Stub on which one end of a rolling cage turns. It is fixed in a printed nylon hub that hangs still while the cage goes round.

Positions along the axle, z positive outward:
- Fixed hub: a 12.3 mm socket from z = -45 to -28.5, with a 3 mm cross pin at z = -34.
- Bearings: two 608s, 8 mm bore, whose inner rings are up to 12.5 mm across, with a spacer between them. The stack runs from z = -25 to 0 and has to be clamped endwise.
- Then a 1 mm washer and an M8 lock nut, 9.2 mm high.
- A cap closes the hub at z = 12.4.
- Loads: 72 N across the axle at z = 0, a standing bending moment of 1 N m, and 110 N of outward pull.
- Salt fog and dust. The bearings must slide on by hand.
- Ten a year are needed.

Salt fog calls for stainless steel. Grade 303 turns and threads easily, though it resists salt less well than 316. One piece carries shank, seat and thread.

The 12 mm shank leaves 0.15 mm of epoxy all round in the socket. A 3 mm cross hole lets the pin lock it, so the outward pull does not depend on glue alone. Where the shank ends, at z = -25, its shoulder stops the first bearing. At 12 mm it stays within the inner ring and off the seal.

The seat is 7.99 mm, so the bearings slide on. The bending stress is greatest at the shoulder: 72 N × 25 mm + 1,000 = 2,800 N mm, and 2,800 / 50 = 56 MPa, well within the steel's strength.

A relief 6.4 mm across, from z = -1.5 to 0.5, gives the thread a clean end under the washer, so the nut clamps the stack before it runs out of thread. The M8 end stops at z = 11.5, 1.3 mm beyond the nut and 0.9 mm short of the cap.

The model, in build123d:

```python
"""Axle."""

import math
from build123d import *

BEARING_W = 7
BEARING_PITCH = 18
SEAT_END = -BEARING_PITCH - BEARING_W
AXLE_D, AXLE_SHANK_D, AXLE_ROOT, AXLE_TIP = 7.99, 12, -45, 11.5  # M8 end
AXLE_THREAD = 8
AXLE_RELIEF_D = 6.4
AXLE_RELIEF = (-1.5, 0.5)
AXLE_CENTRE = 2  # depth of the 60 degree centre hole
AXLE_LEAD = 0.8
AXLE_EDGE = 0.3
PIN_D = 3
PIN_Z = -34


def sin(a):
    return math.sin(math.radians(a))


def cos(a):
    return math.cos(math.radians(a))


def turned(*outline):
    """The solid that an outline of (radius, z) sweeps about z."""
    with BuildPart() as part:
        with BuildSketch(Plane.XZ):
            with BuildLine():
                Polyline(*outline, close=True)
            make_face()
        revolve(axis=Axis.Z)
    return part.part


shank, seat, crest, relief = AXLE_SHANK_D / 2, AXLE_D / 2, AXLE_THREAD / 2, AXLE_RELIEF_D / 2
with BuildPart() as axle:
    add(turned((0, AXLE_ROOT), (shank - AXLE_LEAD, AXLE_ROOT), (shank, AXLE_ROOT + AXLE_LEAD), (shank, SEAT_END - AXLE_EDGE), (shank - AXLE_EDGE, SEAT_END),
               (seat, SEAT_END), (seat, AXLE_RELIEF[0]), (relief, AXLE_RELIEF[0]), (relief, AXLE_RELIEF[1]), (crest, AXLE_RELIEF[1]),
               (crest, AXLE_TIP - AXLE_LEAD), (crest - AXLE_LEAD, AXLE_TIP), (AXLE_CENTRE * sin(30) / cos(30), AXLE_TIP), (0, AXLE_TIP - AXLE_CENTRE)))
    with Locations(Pos(0, 0, PIN_Z) * Rot(0, 90, 0)):
        Cylinder(PIN_D / 2, 2 * AXLE_SHANK_D, mode=Mode.SUBTRACT)

result = axle.part
```
